Here is the last joint of a robot finger: the part that touches what the hand holds. Its joint pin is the datum, with x toward the back of the hand and z back along the finger.

The finger's two cheeks stand 10 mm apart, reach 7.6 mm round the joint and hold a 2.5 mm pin tight. The tip turns on that pin, from straight to 80 degrees toward the palm. A link 2.5 mm thick turns it, through a second 2.5 mm pin at x −4.6, z −3.9. This pin is 8 mm long and lies between the cheeks.

Fingers are spaced 19 mm apart. With the finger straight, it presses with up to 13 N, taken 40 mm from the joint; the link then carries about 140 N. People will shake this hand, so no hard edges. Eighty a year, for indoor use.

A rounded pad and a slotted hinge in one small piece suit powder printing in PA12. It needs no mould for 80 a year, and nylon is kinder to a hand than metal.

The hinge is a tongue 9.4 mm wide, with 0.3 mm on each side between the cheeks. A 3.2 mm slot for the link splits it into two lugs, 6.2 mm thick together. The link's pin is 8 mm long, so 4.8 mm of it lies in the lugs. The link's 140 N presses on 2.5 × 4.8 mm, or 12 MPa, which nylon bears.

Printed holes are rough, so both are reamed: the joint's 0.03 mm over the pin, to turn, and the link's 0.02 mm under. Nylon won't hold a pin for ever, but the cheeks keep this one from walking out.

The pad starts 8.5 mm from the joint and so clears the cheeks at every angle. It is 15 mm wide, leaves 4 mm to the next finger, and ends 49 mm out, curving toward the palm to meet the thumb.

A hand also meets the edges. The pad's rim next to the joint lies open at the back of the finger, most of all when it bends, and the small flat at the pad's far end has a rim too. Left square, both would be hard edges, so they are rounded by 1 mm. And round the link's pin the lugs reach 8.7 mm from the joint, so when the finger bends, they stand about 1 mm out of the cheeks on the palm side, where a hand presses. Their edges are rounded by 0.5 mm, along the slot as well, which leaves 1 mm of nylon outside the link's pin. The slot runs right down to the pad, so its floor adds no edge of its own.

The model, in FreeCAD:

```python
"""Finger tip. Origin: the joint pin."""

import math
import FreeCAD as App
import Part
from FreeCAD import Vector

GRIP = 0.02  # interference of a press fit
TONGUE_W = 9.4
LINK_GAP = 3.2
PIN_D = 2.5
LINK_ARM = 6
LINK_ANGLE = 40
PAD_ROUND, LUG_ROUND = 1, 0.5  # no hard edges for a hand that shakes this one
TIP_ROWS = [(-8.5, 0, 6.5, 7.3), (-17, 0.5, 6.8, 7.5), (-26, 0.5, 6, 7), (-37, -1.5, 5.8, 6.8), (-45, -3, 4.6, 5.4), (-49, -4, 1.6, 2.2)]


def outline(corners, y):
    """A face across y from corners (x, z) or (x, z, radius)."""
    points = [Vector(c[0], y, c[1]) for c in corners]
    bends = []  # the start, middle and end of each corner
    for i, (corner, p) in enumerate(zip(corners, points)):
        if len(corner) < 3:
            bends.append((p, p, p))
            continue
        radius = corner[2]
        back = (points[i - 1] - p).normalize()
        ahead = (points[(i + 1) % len(points)] - p).normalize()
        half = back.getAngle(ahead) / 2
        reach = radius / math.tan(half)
        middle = p + (back + ahead).normalize() * (radius / math.sin(half) - radius)
        bends.append((p + back * reach, middle, p + ahead * reach))
    edges = []
    for i, (start, middle, end) in enumerate(bends):
        edges.append(Part.LineSegment(bends[i - 1][2], start).toShape())
        if len(corners[i]) > 2:
            edges.append(Part.Arc(start, middle, end).toShape())
    return Part.Face(Part.Wire(edges))


def oval(z, half_u, v0, v1, fullness):
    """A rounded section at height z: half_u to each side along y, and v0 to v1 along x."""
    points = []
    for k in range(24):
        c, s = math.cos(k * math.pi / 12), math.sin(k * math.pi / 12)
        reach = (abs(c) ** fullness + abs(s) ** fullness) ** (-1 / fullness)
        u, v = half_u * reach * s, (v0 + v1) / 2 + (v1 - v0) / 2 * reach * c
        points.append(Vector(v, u, z))
    curve = Part.BSplineCurve()
    curve.interpolate(Points=points, PeriodicFlag=True, Parameters=[float(k) for k in range(25)])
    return Part.Wire([curve.toShape()])


LINK_ROOT = (LINK_ARM * math.cos(math.radians(LINK_ANGLE)), -LINK_ARM * math.sin(math.radians(LINK_ANGLE)))  # the link's other pin: x, z from the joint at the finger's root
LINK_TIP = (-LINK_ROOT[0], LINK_ROOT[1])  # the link's pin in this part: x, z from the joint pin


def across(x, z, d):
    """A pin's hole through the tongue."""
    return Part.makeCylinder(d / 2, TONGUE_W, Vector(x, -TONGUE_W / 2, z), Vector(0, 1, 0))


def rims(part, axis):
    """The edges of the flat faces that lie across this axis."""
    flat = [f for f in part.Faces if isinstance(f.Surface, Part.Plane)]
    return [e for f in flat if f.Surface.Axis.cross(axis).Length < 1e-6 for e in f.Edges]


lugs = []  # the tongue's two halves, with the link's slot between them
for start in (-TONGUE_W / 2, LINK_GAP / 2):
    face = outline([(4.5, -10), (4.5, 4.5, 4), (-3, 4.5, 3), (-8, -3, 3), (-5, -10)], start)
    lug = face.extrude(Vector(0, (TONGUE_W - LINK_GAP) / 2, 0))
    lugs.append(lug.makeFillet(LUG_ROUND, rims(lug, Vector(0, 1, 0))))

tip = Part.makeLoft([oval(z, wide, x - thick, x + thick, 2.6) for z, x, thick, wide in TIP_ROWS], True, False, False, 8)
tip = tip.makeFillet(PAD_ROUND, rims(tip, Vector(0, 0, 1)))
tip = tip.fuse(lugs).removeSplitter()
tip = tip.cut(across(0, 0, PIN_D + 0.03))
tip = tip.cut(across(*LINK_TIP, PIN_D - GRIP))

result = tip
Part.show(result)
```
